White cover for the top of a robot's arm, over the drive that lifts the arm sideways. It moves with the arm. Datum: the shoulder's centre with the arm hanging; x sideways, y back, z up.

- It fixes to M4 threads in the arm's frame at x = ±48, y = -7, z = -40, facing outward.
- The drive inside is 92 mm across and reaches forward to y = -41, with plugs on its front. Cables enter from the front near the centre and flex as the arm lifts. One of them runs on to the hand, with no plug here.
- Behind, from y = 38, a fixed ear 52 mm wide runs from the shoulder's centre toward the body. The arm lifts from -10 to 130 degrees past it.
- The ear has a fixed cover of its own. It is 72 mm wide behind the ear, but cut away below the line that z = -40 on this one takes at -10 degrees. It stands in front of this one from y = -58.
- Screw heads on the body's side stand 66 mm from the centre.
- The upper arm's cover starts at z = -57 and turns beneath this one.
- It gets knocked and must come off by itself.
- 200 a year.

The ear decides the shape. It sweeps through most of the back, so I leave the back open from y = 34 and above z = -43. Only a band at the lower rim closes the ring and keeps it stiff.

The rest is a dome with a 2.5 mm wall. Its crown is 62 mm above the centre, so with the arm level it passes the body's screw heads 4 mm off. The front, at y = -56, turns 2 mm behind the ear's cover. The rim ends at z = -56, 1 mm above the turning cover below.

The cap is made in two halves. They differ, so they would take two moulds, and 200 a year don't pay for that. They are sintered from PA12, which takes knocks, and painted white. Each pair is sintered as one piece, so that its halves stay together: three tabs, 2 mm wide, cross the seam and are sawn through before painting. The seam is 0.6 mm wide, as at 0.2 mm it would sinter shut. The screws that join the halves draw it closed, for which each half gives 0.3 mm at most.

Two inward bosses, 12 mm across, meet the frame. The M4 heads sit in wells on 3 mm of plastic. In one piece the cap would still be caught with both screws out: its closed rim rings the arm, which would have to be unbolted from the ear, and even then the closed cable hole would hold the lead that runs on to the hand. So the cap is split at x = 0, through the cable hole and the band, into two halves with a frame boss each. Three 2.9 x 9.5 mm tapping screws join them: above the drive, below the cable hole and at the band. Without the one below the hole, 36 mm of seam would stand loose, 2 mm behind the ear's cover. With all the screws out, the outer half comes off sideways, and the inner one downward with the arm level. The cap serves both arms, so the tapping screws' heads face outward on one arm and toward the body on the other, where they are reached from below with the arm level. A 40 mm hole in the front lets the cables in with room to flex.

CAD program (FreeCAD, mm):

```python
"""Shoulder cap as sintered, its two halves still joined by tabs."""

import math
import FreeCAD as App
import Part
from FreeCAD import Vector

ROLL_FACE = 38  # output face of the shoulder roll unit, behind the shoulder centre
MOUNT = 40
SEAT = 10  # thickness of the link's ring that a unit is screwed to
CLEAR = 4.5
X, Y, Z = Vector(1, 0, 0), Vector(0, 1, 0), Vector(0, 0, 1)


def box(x0, x1, y0, y1, z0, z1):
    return Part.makeBox(x1 - x0, y1 - y0, z1 - z0, Vector(x0, y0, z0))


def rod(start, way, d, length):
    return Part.makeCylinder(d / 2, length, start, way)


def spline(points, first, last):
    """A cubic spline through points at parameters 0, 1, 2..., with the given end derivatives."""
    n = len(points) - 1
    factors, ways = [0], [first]
    for i in range(1, n):
        w = 1 / (4 - factors[-1])
        ways.append(((points[i + 1] - points[i - 1]) * 3 - ways[-1]) * w)
        factors.append(w)
    ways.append(last)
    for i in range(n - 1, 0, -1):
        ways[i] = ways[i] - ways[i + 1] * factors[i]
    poles = [points[0], points[0] + first * (1 / 3)]
    for i in range(1, n):
        poles.append((points[i] + ways[i] * (1 / 3)) * 2 - (points[i + 1] - ways[i + 1] * (1 / 3)))
    poles += [points[n] - last * (1 / 3), points[n]]
    return poles, [4] + [1] * (n - 1) + [4], list(range(n + 1))


def section(z, half, front, back, mid):
    """The outline across Z at z: half wide each way at y = mid, from front to back. FULLNESS: 2 an ellipse, 3 full, 6 nearly square."""
    edges = []
    for high in (back - mid, front - mid):
        fine = []
        for k in range(401):
            t = k * math.pi / 400
            rise = abs(math.sin(t)) ** (2 / FULLNESS) if 0 < k < 400 else 0
            across = math.copysign(abs(math.cos(t)) ** (2 / FULLNESS), math.cos(t))
            fine.append(Vector(half * across, mid + high * rise, z))
        run = [0]
        for a, b in zip(fine, fine[1:]):
            run.append(run[-1] + (b - a).Length)
        points, i = [fine[0]], 0
        for k in range(1, 12):
            s = run[-1] * k / 12
            while run[i + 1] <= s:
                i += 1
            points.append(fine[i] + (fine[i + 1] - fine[i]) * ((s - run[i]) / (run[i + 1] - run[i])))
        points.append(fine[-1])
        way = Vector(0, math.copysign(run[-1] / 12, high), 0)
        poles, mults, knots = spline(points, way, way * -1)
        if edges:  # the second half runs back to the start
            poles.reverse()
        curve = Part.BSplineCurve()
        curve.buildFromPolesMultsKnots(poles, mults, knots, False, 3)
        edges.append(curve.toShape())
    return Part.Wire(edges)


def rounded(s, depth):
    """Rows that close the upper end s over depth with a dome."""
    z, half, front, back, mid = s
    out = []
    for f in (0.12, 0.2, 0.3, 0.4, 0.5, 0.6, 0.7, 0.8, 0.87, 0.93, 0.97, 0.99, 1):
        out.append((z - depth * (1 - math.sqrt(1 - f * f)), half * f, mid + (front - mid) * f, mid + (back - mid) * f, mid))
    return out


def even(rows):
    """Rows at even steps, on curves that pass through the given ones and never overshoot them: a loft through uneven sections bulges."""
    steps = [math.hypot(b[0] - a[0], max(abs(v - u) for u, v in zip(a[1:4], b[1:4]))) for a, b in zip(rows, rows[1:])]
    rates = [[(v - u) / h for u, v in zip(a, b)] for a, b, h in zip(rows, rows[1:], steps)]
    slopes = [rates[0], *([2 * p * q / (p + q) if p * q > 0 else 0 for p, q in zip(a, b)] for a, b in zip(rates, rates[1:])), rates[-1]]
    out, count = [], min(max(round(sum(steps) / 15), 20), 40)
    for i in range(count):
        s, k = i * sum(steps) / (count - 1), 0
        while k < len(steps) - 1 and s > steps[k]:
            s, k = s - steps[k], k + 1
        t, h = s / steps[k], steps[k]
        out.append([(1 + 2 * t) * (1 - t) ** 2 * a + t * (1 - t) ** 2 * h * p + t * t * (3 - 2 * t) * b + t * t * (t - 1) * h * q
                    for a, b, p, q in zip(rows[k], rows[k + 1], slopes[k], slopes[k + 1])])
    return out


def body(rows, depth, wall=0.0, past=1.0):
    """A smooth solid along Z through rows (z, half width, front, back), closed by a dome of that depth at its upper end.
    With wall: the room inside, which runs past the open end."""
    rows = [(*r, (r[2] + r[3]) / 2) for r in rows]
    if wall:
        room = []
        for k, r in enumerate(rows):
            a, b = rows[max(k - 1, 0)], rows[min(k + 1, len(rows) - 1)]
            half, front, back = [wall * math.hypot(1, (b[i] - a[i]) / (b[0] - a[0])) for i in (1, 2, 3)]
            room.append((r[0], r[1] - half, r[2] + front, r[3] - back, r[4]))
        rows = room
        rows[0] = (rows[0][0] - past, *rows[0][1:])
    top = (rows[-1][0] - wall, *rows[-1][1:])
    rows = rows[:-1] + rounded(top, depth - wall)[::-1]
    return Part.makeLoft([section(*r) for r in even(rows)], True, False, False, 8)


LINK_Y = ROLL_FACE - MOUNT - SEAT / 2  # middle of the shoulder link's ring
LINK_HALF, CAP_SCREW_Z = 48, -40
WALL = 2.5
SEAM_GRIP = 3  # plastic under the head of a screw
SEAM_GAP = 0.6  # between the cap's halves, so that they don't sinter together
SEAM_TABS = [(-60, -45, -30, -28), (-60, -45, 28, 30), (19, 21, 50, 65)]  # y from, to, z from, to: where the wall runs on across the gap, to be sawn through
SEAM_SCREWS = [(-19, 52.5), (-47, -49.5), (58.5, -49.5)]  # y and z: above the drive, below the cable hole and at the band
SEAM_TURNS = [0, 90, -90]  # turns the seam line of each screw's cylinders outward, into the wall

FULLNESS = 2.6
SHOULDER_CAP = [(-56, 58, -53, 66), (-35, 60, -55, 62), (-10, 62, -56, 55), (10, 62, -56, 52), (62, 61, -54, 51)]
DOME = 50


def seam_rod(x, screw, turn, d, length):
    at = Vector(x, *screw)
    return rod(at, X, d, length).rotated(at, X, turn)


bosses = [rod(Vector(s * LINK_HALF, LINK_Y, CAP_SCREW_Z), X * s, 12, 30) for s in (1, -1)]
bosses += [seam_rod(-11, screw, turn, 12, 80) for screw, turn in zip(SEAM_SCREWS, SEAM_TURNS)]
room = body(SHOULDER_CAP, DOME, WALL)
for boss in bosses:
    room = room.cut(boss)
cap = body(SHOULDER_CAP, DOME).cut(room)

cuts = [box(-70, 70, ROLL_FACE - 4, 90, -43, 70)]  # the fixed ear sweeps here
cuts.append(rod(Vector(0, -30, 0), Y * -1, 40, 30))  # the cables come in here
for s in (1, -1):
    cuts.append(rod(Vector(s * LINK_HALF, LINK_Y, CAP_SCREW_Z), X * s, CLEAR, SEAM_GRIP))
    cuts.append(rod(Vector(s * (LINK_HALF + SEAM_GRIP), LINK_Y, CAP_SCREW_Z), X * s, 8.2, 30 - SEAM_GRIP))
for screw, turn in zip(SEAM_SCREWS, SEAM_TURNS):
    cuts.append(seam_rod(0, screw, turn, 3.2, SEAM_GRIP))
    cuts.append(seam_rod(SEAM_GRIP, screw, turn, 6.2, 80 - SEAM_GRIP))
    cuts.append(rod(Vector(0, *screw), X * -1, 2.3, 8.5))
for axis, (y, z), end in zip("zyy", SEAM_SCREWS, (70, -70, 80)):  # opens each well outward, so that its lip is blunt
    if axis == "z":
        cuts.append(box(18, 70, y - 3.3, y + 3.3, z, end))
    else:
        cuts.append(box(18, 70, min(y, end), max(y, end), z - 3.3, z + 3.3))
gap = box(-SEAM_GAP / 2, SEAM_GAP / 2, -70, 80, -70, 70)
for tab in SEAM_TABS:
    gap = gap.cut(box(-1, 1, *tab))
cuts.append(gap)  # parts the halves, but for the tabs

for tool in cuts:
    cap = cap.cut(tool)

result = cap
Part.show(result)
```
